At the front end of a motor's stator, something has to keep twelve coils off the iron and in shape while they are wound. The core's end face is the datum: 58 mm bore, 100 mm outside, with twelve teeth 9 mm wide whose necks run from 30.5 to 43 mm from the axis. The slots between them open to the bore through mouths 3.5 mm wide, and have 0.6 mm radii in their corners. Four 2 mm holes at 46.6 mm from the axis, behind every third tooth, are free for location. Slot liners stand 2 mm out of the core, and the wound coils rise to 6.2 mm at their inner side and 9.2 mm at their outer side. The shell leaves 97 mm diameter and 13 mm of height. Wire is 0.45 mm, the winding reaches about 115 °C and is later potted, and 1,200 parts are needed a year.

PPS with 40% glass stays stiff well above 115 °C and flows into thin walls, so this is one moulding for all twelve teeth. Its plate is 2 mm thick, level with the ends of the slot liners, so no bare iron shows between the two.

Over each tooth stands a crown with 1.5 mm radii, so the wire bends round a curve and not a sharp corner. Cheeks hold the end turns on both sides. The inner ones are 7.5 mm high and the outer ones 10 mm, each a little above the coil beside it, and 3 mm remain to the shell's wall.

The plate is 96 mm outside to enter the 97 mm room, and 58.2 mm inside to stay clear of the core's bore. Four 1.8 mm pegs, 2.5 mm long, drop into the core's holes; the coils then trap the part. The cheeks have half a degree of draft, and the mould parts on the face toward the core.

CAD program (build123d, mm):

```python
"""End insulator."""

import math
from functools import cache
from build123d import *

LEAD_IN = 0.5
SLOTS = 12
STATOR_BORE = 58
TOOTH_W, SHOE, YOKE, SLOT_MOUTH, SLOT_CORNER = 9, 30.5, 43, 3.5, 0.6  # shoe and yoke faces from the axis
LINER_LIP = 2.3
CAP_T, CAP_D, CROWN, CHEEK_T, CHEEK_DRAFT = 2, 96, 1.5, 1.4, 0.5  # end insulators; the wire bends round the crown's radius
INNER_CHEEK, OUTER_CHEEK = (8, 7.5), (15, 10)  # width, height above the stack
PEG_D, PEG_L, PEG_R, PEGS = 1.8, 2.5, 46.6, 4  # place the insulator on the stack


def R(size):
    """A rounded corner."""
    return ("R", size)


def C(size):
    """A chamfered corner."""
    return ("C", size)


def polar(radius, angle):
    return (radius * math.cos(math.radians(angle)), radius * math.sin(math.radians(angle)))


def turned(point, angle):
    point = Vector(point).rotate(Axis.Z, angle)
    return (point.X, point.Y)


def outline(corners, plane=Plane.XY):
    """A face through corners (x, y), (x, y, R(..)) or (x, y, C(..))."""
    with BuildSketch(plane) as sketch:
        Polygon(*[c[:2] for c in corners], align=None)
        for x, y, (kind, size) in [c for c in corners if len(c) == 3]:
            corner = sketch.vertices().sort_by_distance((x, y, 0))[0]
            (fillet if kind == "R" else chamfer)(corner, size)
    return sketch.sketch


def half_section(corners):
    """The half section of a round piece, through corners (diameter, z)."""
    return outline([(d / 2, *rest) for d, *rest in corners], Plane.XZ)


HALF_SLOT = 180 / SLOTS


def beside_tooth(along, across):
    """A point given along and across a tooth, as seen from the next slot's centre line, which is the x axis."""
    return turned((along, across), -HALF_SLOT)


def slot_edge(along, gap):
    """How far from the tooth's middle a line lies that keeps half the gap from the slot's centre line."""
    return along * math.tan(math.radians(HALF_SLOT)) - gap / 2 / math.cos(math.radians(HALF_SLOT))


def both_sides(corners):
    """Corners up to the x axis, followed by their mirror image."""
    return [*corners, *[(x, -y, *rest) for x, y, *rest in corners[-2::-1]]]


def slot_wall(inset):
    """Round the slot from one shoe to the other, inset from the iron."""
    corner = R(SLOT_CORNER - inset)
    return both_sides([beside_tooth(SHOE + inset, TOOTH_W / 2 + LINER_LIP), (*beside_tooth(SHOE + inset, TOOTH_W / 2 + inset), corner),
                       (*beside_tooth(YOKE - inset, TOOTH_W / 2 + inset), corner), ((YOKE - inset) / math.cos(math.radians(HALF_SLOT)), 0, corner)])


SHOE_TIP = beside_tooth(SHOE, slot_edge(SHOE, SLOT_MOUTH))
SLOT = both_sides([(STATOR_BORE / 2 - 2, SHOE_TIP[1]), SHOE_TIP, *slot_wall(0)[1:4]])


def slotted_ring(outside, bore):
    with BuildSketch() as sketch:
        Circle(outside / 2)
        Circle(bore / 2, mode=Mode.SUBTRACT)
        with PolarLocations(0, SLOTS, HALF_SLOT):
            add(outline(SLOT), mode=Mode.SUBTRACT)
    return sketch.sketch


STACK_HOLES = [polar(PEG_R, k * 360 / PEGS) for k in range(PEGS)]


def peg(length):
    """Stands on z = 0, and ends in a lead-in."""
    with BuildPart() as pin:
        revolve(half_section([(0, 0), (PEG_D, 0), (PEG_D - 0.06, length, C(LEAD_IN)), (0, length)]), Axis.Z)
    return pin.part


@cache
def make_end_insulator(outside=CAP_D):
    """Covers the teeth's ends with rounded crowns; its cheeks keep the end turns in, and its pegs enter the stack."""
    with BuildPart() as crown:
        with BuildSketch(Plane.YZ.offset(SHOE - CHEEK_T / 2)):
            with Locations((0, CAP_T + CROWN)):
                RectangleRounded(TOOTH_W, 2 * CROWN + 0.2, CROWN, align=(Align.CENTER, Align.MAX))
        extrude(amount=YOKE - SHOE + CHEEK_T)
    with BuildPart() as insulator:
        extrude(slotted_ring(outside, 2 * (SHOE - CHEEK_T)), amount=CAP_T)
        for middle, thick, (width, top) in ((SHOE - CHEEK_T / 2, CHEEK_T - 0.2, INNER_CHEEK), (YOKE + CHEEK_T / 2 + 0.1, CHEEK_T, OUTER_CHEEK)):
            with BuildSketch(Plane.XY.offset(CAP_T)):
                with PolarLocations(middle, SLOTS):
                    Rectangle(thick, width)
            extrude(amount=top - CAP_T, taper=CHEEK_DRAFT)
        with PolarLocations(0, SLOTS):
            add(crown.part)
        with Locations(*[Location((*at, 0), (180, 0, 0)) for at in STACK_HOLES]):
            add(peg(PEG_L))
    return insulator.part


result = make_end_insulator()
```
